Front half of a humanoid robot's torso cover, white, exposed to knocks. It comes off forward for access to the wiring. Datum: the waist joint's centre; y back, z up.

1. It meets the back half at y = -18, from z = 35 to 443. Half widths there are 70 mm at the bottom, 122 at z = 250 and 143 at z = 395, above which it closes in a dome.
2. Six 2.9 mm tapping screws come from behind at x, z = ±107.5, 130; ±118, 270; ±66, 432.
3. Round openings shared with the back half: shoulders 126 mm across at z = 353, neck 102 mm on the z axis. The two halves also share an oval one for the waist in their lower edge, 137 mm wide and from y = -85 to 52.
4. Openings in front: a display panel 190 mm wide from z = 288 to 397, a camera bar 113 × 23 mm at z = 257 and a sensor 110 × 10 mm at z = 50. Both bars are glued in.
5. Cooling air enters through both flanks.
6. 100 a year.

At this size a printed shell would cost more each time than its share of a simple mould, even at 100 a year. So I mould it in PC-ABS, which takes knocks and paint, with a 2.5 mm wall.

The mould opens straight forward, and everything is arranged for that. The parting follows the seam at y = -18 and the skin leans back from it. The display and sensor openings face forward, so the two mould halves meet in them and no slide is needed. The shoulder and neck openings run out to the seam and form as arches in the parting.

The air holes can't follow this rule, because they look sideways. I drill them afterwards in a jig: 48 in each flank, 3 mm across, in three staggered columns.

Inside, sockets behind the two sensor openings give the bars a seat for glue. All three openings in front are 0.3 mm larger all round than what goes into them; round the bars, whose sides are straight, the draft widens this gap to as much as 0.6 mm at the front. A moulded length of 113 mm varies by some 0.2 mm either way, so with 0.05 mm a side some bars would jam; with 0.3 mm the tightest opening still leaves a bar 0.2 mm a side. The display panel's pieces need the gap too, as they would jam in an opening of their very outline. Glue fills the gap, and as nothing in the openings stops the parts, a jig holds them in place until it has set. Bosses at the seam take the six screws from behind, so no screw head shows in front.

CAD program (FreeCAD, mm):

```python
"""Chest shell."""

import math

import FreeCAD as App
import Part
from FreeCAD import Vector

SHOULDER_Z = 353
DRAFT, SHUT_OFF = 0.8, 3  # degrees, on mouldings, and on their edges where the cavity shuts on the core
X, Y, Z = Vector(1, 0, 0), Vector(0, 1, 0), Vector(0, 0, 1)


def oblong(u0, u1, v0, v1, radius):
    return [(u0, v0, radius), (u1, v0, radius), (u1, v1, radius), (u0, v1, radius)]


def mirrored(half):
    """The corners of an outline that is symmetric about u = 0, from those of its right half."""
    return [*half, *((-u, *rest) for u, *rest in reversed(half) if u)]


def drafted(start, end, corners, draft=DRAFT):
    """An outline through corners (x, z, radius) at y = start that widens by the draft on its way to y = end."""
    grow = abs(end - start) * math.tan(math.radians(draft))
    arcs = []
    for before, corner, after in zip([corners[-1], *corners], corners, [*corners[1:], corners[0]]):
        at, radius = Vector(corner[0], start, corner[1]), corner[2]
        a = (Vector(before[0], start, before[1]) - at).normalize()
        b = (Vector(after[0], start, after[1]) - at).normalize()
        half = a.getAngle(b) / 2
        inward = (a + b).normalize()
        centre = at + inward * (radius / math.sin(half))
        run = radius / math.tan(half)
        ways = [(at + a * run - centre).normalize(), inward * -1, (at + b * run - centre).normalize()]
        arcs.append((centre, radius, ways))
    near = [[c + way * r for way in ways] for c, r, ways in arcs]
    far = [[c + way * (r + grow) + Y * (end - start) for way in ways] for c, r, ways in arcs]

    faces = []
    for rim in (near, far):
        edges = []
        for arc, following in zip(rim, [*rim[1:], rim[0]]):
            edges.append(Part.Arc(*arc).toShape())
            if arc[2].distanceToPoint(following[0]) > 1e-6:
                edges.append(Part.LineSegment(arc[2], following[0]).toShape())
        faces.append(Part.Face(Part.Wire(edges)))
    for i, (centre, radius, ways) in enumerate(arcs):
        k = (i + 1) % len(arcs)
        side = Part.LineSegment(near[i][0], far[i][0]).toShape()
        faces.append(side.revolve(centre, ways[0].cross(ways[2]).normalize(), math.degrees(ways[0].getAngle(ways[2]))))
        if near[i][2].distanceToPoint(near[k][0]) > 1e-6:
            faces.append(Part.Face(Part.makePolygon([near[i][2], near[k][0], far[k][0], far[i][2], near[i][2]])))
    return Part.Solid(Part.Shell(faces))


def rod(start, way, d, length):
    return Part.makeCylinder(d / 2, length, Vector(*start), way)


def spline(points, first, last):
    """A smooth cubic through points at parameters 0, 1, 2 and so on, with the given derivatives at its ends."""
    n = len(points) - 1
    slopes, factors = [first], [0]
    for i in range(1, n):
        factor = 1 / (4 - factors[-1])
        slopes.append(((points[i + 1] - points[i - 1]) * 3 - slopes[-1]) * factor)
        factors.append(factor)
    slopes.append(last)
    for i in range(n - 1, 0, -1):
        slopes[i] = slopes[i] - slopes[i + 1] * factors[i]
    poles = [points[0], points[0] + first * (1 / 3)]
    for i in range(1, n):
        bend = (points[i + 1] - points[i]) * 3 - slopes[i] * 2 - slopes[i + 1]
        poles.append(points[i] - bend * (1 / 3))
    poles += [points[n] - last * (1 / 3), points[n]]
    curve = Part.BSplineCurve()
    curve.buildFromPolesMultsKnots(poles, [4] + [1] * (n - 1) + [4], [float(k) for k in range(n + 1)], False, 3)
    return curve.toShape()


def section(z, half, front, n, mid, slope):
    """The front half of the outline across Z at z, from y = mid to front. n: 2 an ellipse, 3 full, 6 nearly square. It leans in from mid by slope, the draft."""
    high = front - mid
    lean = min(slope * abs(high), 0.6 * half)
    fine = []
    for k in range(401):
        t = k * math.pi / 400
        rise = abs(math.sin(t)) ** (2 / n) if 0 < k < 400 else 0
        across = math.copysign(abs(math.cos(t)) ** (2 / n), math.cos(t))
        fine.append(Vector((half - lean * rise) * across, mid + high * rise, z))
    run = [0]
    for a, b in zip(fine, fine[1:]):
        run.append(run[-1] + a.distanceToPoint(b))
    points, i = [fine[0]], 0
    for k in range(1, 12):
        s = run[-1] * k / 12
        while run[i + 1] <= s:
            i += 1
        points.append(fine[i] + (fine[i + 1] - fine[i]) * ((s - run[i]) / (run[i + 1] - run[i])))
    points.append(fine[-1])
    first, last = [Vector(-lean, way * high, 0).normalize() * (run[-1] / 12) for way in (1, -1)]
    return Part.Wire([spline(points, first, last), Part.LineSegment(fine[-1], fine[0]).toShape()])


def rounded(row, mid, depth):
    """Rows that close the upper end over depth with a dome."""
    z, half, front, back, n = row
    return [(z - depth * (1 - math.sqrt(1 - f * f)), half * f, mid + (front - mid) * f, mid + (back - mid) * f, n)
            for f in (1, 0.99, 0.97, 0.93, 0.87, 0.8, 0.7, 0.6, 0.5, 0.4, 0.3, 0.2, 0.12)]


def even(rows):
    """Rows at even steps, on curves that pass through the given ones and never overshoot them: a loft through uneven sections bulges."""
    steps = [math.hypot(b[0] - a[0], max(abs(v - u) for u, v in zip(a[1:4], b[1:4]))) for a, b in zip(rows, rows[1:])]
    rates = [[(v - u) / h for u, v in zip(a, b)] for a, b, h in zip(rows, rows[1:], steps)]
    slopes = [rates[0], *([2 * p * q / (p + q) if p * q > 0 else 0 for p, q in zip(a, b)] for a, b in zip(rates, rates[1:])), rates[-1]]
    out, count = [], min(max(round(sum(steps) / 15), 20), 40)
    for i in range(count):
        s, k = i * sum(steps) / (count - 1), 0
        while k < len(steps) - 1 and s > steps[k]:
            s, k = s - steps[k], k + 1
        t, h = s / steps[k], steps[k]
        out.append([(1 + 2 * t) * (1 - t) ** 2 * a + t * (1 - t) ** 2 * h * p + t * t * (3 - 2 * t) * b + t * t * (t - 1) * h * q
                    for a, b, p, q in zip(rows[k], rows[k + 1], slopes[k], slopes[k + 1])])
    return out


def body(rows, mid, draft, wall=0, dome=0):
    """The front half, from y = mid, of a smooth solid along Z through rows (z, half width, front, back, fullness).
    dome: the depth over which the upper end is closed; 0 cuts it square.
    With wall: the room inside, which runs 1 past the open lower end and 1 past mid."""
    if wall:
        def slope(k, i):
            a, b = rows[max(k - 1, 0)], rows[min(k + 1, len(rows) - 1)]
            return (b[i] - a[i]) / (b[0] - a[0])

        inner = [(r[0], *(r[i] + wall * math.hypot(1, slope(k, i)) * (1 if i == 2 else -1) for i in (1, 2, 3)), r[4]) for k, r in enumerate(rows)]
        inner[0] = (inner[0][0] - 1, *inner[0][1:])
    else:
        inner = list(rows)
    if dome:
        last = inner[-1]
        inner = [*inner[:-1], *rounded((last[0] - wall, *last[1:]), mid, dome - wall)]
    inner = even(inner)
    if wall:
        mid += 1
    wires = []
    for k, (z, half, front, back, n) in enumerate(inner):
        a, b = inner[max(k - 1, 0)], inner[min(k + 1, len(inner) - 1)]
        steep = min(math.hypot(1, abs(b[1] - a[1]) / (b[0] - a[0])), 4)
        wires.append(section(z, half, front, n, mid, math.tan(math.radians(draft)) * steep))
    return Part.makeLoft(wires, True, False, False, 8)


SLEEVE_R = 46
WALL = 2.5
GATE_RELIEF = 0.7  # depth of the pocket that takes a gate's scar


def both(x, *heights):
    return [(s * x, z) for z in heights for s in (1, -1)]


CHEST_SEAM_Y = -18
TORSO = [(35, 70, -84, 56, 3), (42, 86, -98, 57, 3.1), (56, 99, -106, 58, 3.2), (80, 107, -111, 58, 3.3), (134, 113, -116, 58, 3.4), (250, 122, -123, 58, 3.4), (320, 128, -120, 62, 3.4), (360, 135, -112, 66, 3.2),
         (443, 143, -96, 66, 2.9)]
TORSO_DOME = 48
REAR_GATE = (121, 252)
WAIST_OPENING = [(z, 68.5, -85, 52, 3) for z in (30, 42)]  # leaves a land on the lower edge of both shells
TORSO_SEAM = both(107.5, 130) + both(118, 270) + both(66, 432)
PANEL = mirrored([(50, 288, 90), (95, 312, 40), (95, 397, 30)])
BAR_Z = 257
BAR = (113, 23)
SLOT_Z = 50
SLOT = (110, 10)
GLUE_GAP = 0.3  # all round the display panel and the two bars, in their openings
VENT_X, VENT_D = 120, 3
VENT = [(-36 - 5 * column - (z - 60) * 0.02, z + 3 * (column % 2)) for column in range(3) for z in range(70, 166, 6)]


def slot_outline(size, z, grow=0):
    w, high = size[0] / 2 + grow, size[1] / 2 + grow
    return oblong(-w, w, z - high, z + high, high)


def outward(x, z, r):
    """From a screw out through the wall beside it, or through the dome above it."""
    if z > TORSO[-1][0] - TORSO_DOME:
        return oblong(x - r, x + r, z - r, z + 60, r - 0.1)
    return oblong(x - math.copysign(r, x), x + math.copysign(60, x), z - r, z + r, r - 0.1)


def torso_openings():
    """For the shoulders and the neck."""
    arms, neck = 63, SLEEVE_R + 5
    return [rod((s * 80, 0, SHOULDER_Z), X * s, 2 * arms, 80) for s in (1, -1)] + [rod((0, 0, 405), Z, 2 * neck, 60)]


seats = ((BAR, BAR_Z, -102), (SLOT, SLOT_Z, -86))
sockets = [drafted(y, -130, slot_outline(size, z, 2)) for size, z, y in seats]
openings = [drafted(y + 2, -140, slot_outline(size, z, GLUE_GAP)) for size, z, y in seats]
panel_opening = drafted(GLUE_GAP / math.tan(math.radians(DRAFT)) - 70, -140, PANEL)  # its draft starts further in than the panel's, which makes it wider by the gap

crown = CHEST_SEAM_Y - 140
bosses = [drafted(CHEST_SEAM_Y + 3, crown, outward(x, z, 2.4)) for x, z in TORSO_SEAM]
room = body(TORSO, CHEST_SEAM_Y + 1, 1, WALL, TORSO_DOME).cut(bosses + sockets)

notches = [body(WAIST_OPENING, CHEST_SEAM_Y + 3, SHUT_OFF)]
notches += [rod((x, CHEST_SEAM_Y + 2, z), Y * -1, 2.3, 10.5) for x, z in TORSO_SEAM]
# a relief in the rim for the other half's gate scar
gate_x, gate_z = REAR_GATE
notches += [Part.makeBox(10, 2 + GATE_RELIEF, 7, Vector(s * gate_x - 5, CHEST_SEAM_Y - GATE_RELIEF, gate_z - 3.5)) for s in (1, -1)]

lean = 140 * math.tan(math.radians(DRAFT))
low = TORSO[0][0] + 0.05
lower_end = Part.Face(Part.makePolygon([
    Vector(-160, CHEST_SEAM_Y, low),
    Vector(-160, crown, low + lean),
    Vector(-160, crown, low - 9),
    Vector(-160, CHEST_SEAM_Y, low - 9),
    Vector(-160, CHEST_SEAM_Y, low),
])).extrude(X * 320)

chest = body(TORSO, CHEST_SEAM_Y + 1, 1, dome=TORSO_DOME).cut(lower_end)
chest = chest.cut([panel_opening, *openings])
chest = chest.cut([room, *notches, *torso_openings()])
chest = chest.cut(Part.makeBox(1000, 20, 1000, Vector(-500, CHEST_SEAM_Y, -500)))
for s in (1, -1):
    chest = chest.cut([rod((s * VENT_X, y, z), X * -s, VENT_D, 30) for y, z in VENT])

result = chest
Part.show(result)
```
